Two of these stand upright in the nose of a quadcopter, one on each side of a 22 mm wide camera, and let the pilot set its tilt. 4,000 a year.

Datum: the camera's pivot, an M2 side screw, which lies 1.5 mm above the middle of the gap.
- The part stands between two horizontal plates 27 mm apart, each 2 mm thick.
- Lower plate: slots centred 0.5 and 19.5 mm aft of the pivot.
- Upper plate: slots centred 4 mm ahead and 9.5 mm aft; the front one is open forwards.
- All slots are 2.2 mm wide. The closed ones are 8 mm long over their round ends.
- Some cameras have a second M2 side screw, about 4 to 5 mm from the first.
- There is no room for screws into the plates. Both plates are held together by posts nearby.

The two horizontal plates are clamped together anyway, so tabs can hold this piece with no screws of its own. It is routed from 2 mm phenolic laminate, which suits the 2.2 mm slots.

Each edge has two tabs, 6.5 mm long and as tall as the plate is thick, so they end flush. Their corners bear on the slots' round ends. A cutter leaves a radius at a tab's root, which would hold the shoulder off the plate, so a small relief is cut wherever a shoulder meets a tab.

The pivot hole is 2.2 mm, and friction under the M2 screw holds the tilt. A bent slot of the same width takes the second screw. It is not an arc about the pivot, so that screw fits only at some angles; between them the pivot screw works alone.

The model, in CadQuery:

```python
"""Camera plate. Lies flat: x runs aft, y upward. The origin is in the middle of the gap, 1.5 mm straight below the pivot."""

import math
import cadquery as cq

PLATE_T = 2
GAP = 27
M2_CLEAR = 2.2
PIVOT_Z = 1.5
TAB_L = 6.5
TAB_CORNER = 0.4
RELIEF_W, RELIEF_H, RELIEF_R = 1.8, 1, 0.85
TOP_TABS, BOTTOM_TABS = (9.5, -4), (0.5, 19.5)
CHEEK_FRONT = [(TOP_TABS[1] - TAB_L / 2, 12.5, 1), (-13.5, 0, 7), (-5.5, -GAP / 2, 0)]
CHEEK_BACK = [(BOTTOM_TABS[1] + TAB_L / 2, -6.5, 2), (6, -1, 2.5), (16, 8.5, 2), (16, GAP / 2, 0)]
CAMERA_SLOT = [(-1.5, 5.5, 0), (-6, -0.5, 2.5), (2, -4, 0)]  # for the M2 side screws of a 22 mm mini camera


def outline(corners):
    """An open line through corners (x, y, radius), each rounded by its radius."""
    points = [cq.Vector(x, y) for x, y, _ in corners]
    line = cq.Workplane("XY")
    for k, (_, _, radius) in enumerate(corners):
        here = points[k]
        back, on = (points[k - 1] - here).normalized(), (points[(k + 1) % len(points)] - here).normalized()
        half = back.getAngle(on) / 2
        run = radius / math.tan(half)
        start, end = here + back * run, here + on * run
        line = line.lineTo(start.x, start.y) if k else line.moveTo(start.x, start.y)
        if radius:
            crest = here + (back + on).normalized() * (radius / math.sin(half) - radius)
            line = line.threePointArc((crest.x, crest.y), (end.x, end.y))
    return line


def flipped(corners, sx=-1, sy=1):
    return [(sx * x, sy * y, r) for x, y, r in corners]


def symmetric(half):
    return half + flipped(half)[::-1]


def tab(centre, up, way):
    """A tab with a cutter relief at each root, so that the shoulders seat."""
    shoulder, tip, floor = up * GAP / 2, up * (GAP / 2 + PLATE_T), up * (GAP / 2 - RELIEF_H)
    before = [(-TAB_L / 2 - RELIEF_W, shoulder, 0), (-TAB_L / 2 - RELIEF_W, floor, RELIEF_R), (-TAB_L / 2, floor, RELIEF_R), (-TAB_L / 2, tip, TAB_CORNER)]
    return [(centre + way * x, y, r) for x, y, r in symmetric(before)]


under = tab(BOTTOM_TABS[0], -1, 1) + tab(BOTTOM_TABS[1], -1, 1)[:5]
over = tab(TOP_TABS[0], 1, -1) + tab(TOP_TABS[1], 1, -1)[:5]
plate = (
    outline(CHEEK_FRONT + under + CHEEK_BACK + over)
    .close()
    .moveTo(0, PIVOT_Z)
    .circle(M2_CLEAR / 2)
    .extrude(PLATE_T)
)
camera_slot = outline(CAMERA_SLOT).offset2D(M2_CLEAR / 2).extrude(PLATE_T)

result = plate.cut(camera_slot)
```
